Under the tail of a quadcopter's floor plate goes a wear part that meets the ground or a wall before the plate does. Two M3 screws hold it, 19 mm apart, and the midpoint between them is the datum. The floor plate's rear corners lie 6.3 mm behind that point, and the plate is about 27 mm wide there. A lightening window in it begins 2 mm ahead of the datum on the centre line and should stay uncovered.

The ground is 5.5 mm below the floor plate, and the button heads under this part take 1.65 mm of that. It gets scraped and knocked but carries no flight load. It has to be light, and cheap enough to throw away; 10,000 are needed each year.

With no flight load, this can be a small strip that joins the two screws. It measures 12.4 mm front to back and 28.9 mm across, routed from 2.5 mm carbon-epoxy plate. With the heads that fills 4.15 mm of the 5.5 mm to the ground.

Its rear corners stand about 0.9 mm behind the floor plate's, and its sides about as far outside, so a knock on the tail's corners lands on the skid.

On the centre line it is only about 5 mm deep, and its front edge stops where the plate's window begins. Round the two 3.2 mm screw holes it widens into lobes. All corners are rounded, the outermost to 1.2 mm, so they don't chip at the first touch.

The model, in CadQuery:

```python
"""Tail skid. The midpoint between the screws lies at (-86, 0), the nose is toward +x, and z = 0 is the underside."""

import cadquery as cq

PLATE = 2.5
M3_CLEAR = 3.2
TAIL_POST = (-86, 9.5)
TAIL_SKID_HALF = [(-89, 0, 8), (-89.8, 4.3, 2), (-93.6, 7.3, 1.2), (-90.6, 13.2, 1.5), (-83.4, 14.6, 1.2), (-80.6, 9, 2), (-84.2, 4, 3), (-84.2, 0, 0)]


def whole(half):
    """A half outline with its mirror image; points on the axis without a radius lie on a straight edge."""
    return [c for c in half if c[1] or c[2]] + [(x, -y, radius) for x, y, radius in half[::-1] if y]


def pair(place):
    return [place, (place[0], -place[1])]


def plate(corners, thickness):
    """A plate from corners (x, y, radius)."""
    body = cq.Workplane("XY").polyline([c[:2] for c in corners]).close().extrude(thickness)
    for x, y, radius in corners:
        if radius:
            body = body.edges(cq.selectors.NearestToPointSelector((x, y, thickness / 2))).fillet(radius)
    return body


skid = (
    plate(whole(TAIL_SKID_HALF), PLATE)
    .faces(">Z")
    .workplane(origin=(0, 0, PLATE))
    .pushPoints(pair(TAIL_POST))
    .hole(M3_CLEAR)
)

result = skid
```
